A forklift's overhead guard has seven lengthwise slats, each 8 mm thick and 40 mm deep, set on edge at 115 mm pitch between two roof rails whose inner faces are 920 mm apart. The slats are long, and a falling object could push two of them apart. Design the cross member that ties them to each other and to the rails. The slats may be notched from below, up to 10 mm deep, and for headroom nothing may hang more than 5 mm under them. The guard must pass the ISO 6055 drop test. Two are fitted per truck, 400 a year, outdoors.

What counts is that a blow on one slat reaches its neighbours and the rails. A flat bar, 30 × 8 mm in S235, runs across in one piece and is welded to every slat and to both rails. Short pieces between the slats would mean eight parts to place for each strut, and they could break one at a time.

It lies flat and is let 6 mm into the slats, so 34 of their 40 mm remain and only 2 mm hang below. The 30 mm width gives each crossing a weld on both sides. Mild steel suits a guard that may bend but must not crack.

The bar is sawn to 920 mm and has no holes. Whether slats and struts together pass is for the drop test to show.

The model, in CadQuery:

```python
"""Roof strut."""

import cadquery as cq

POST_S = 510
POST = 50
POST_IN = POST_S - POST

bar = cq.Workplane("XY").box(30, 2 * POST_IN, 8, centered=(True, True, False)).translate((0, 0, -8))

result = bar
```
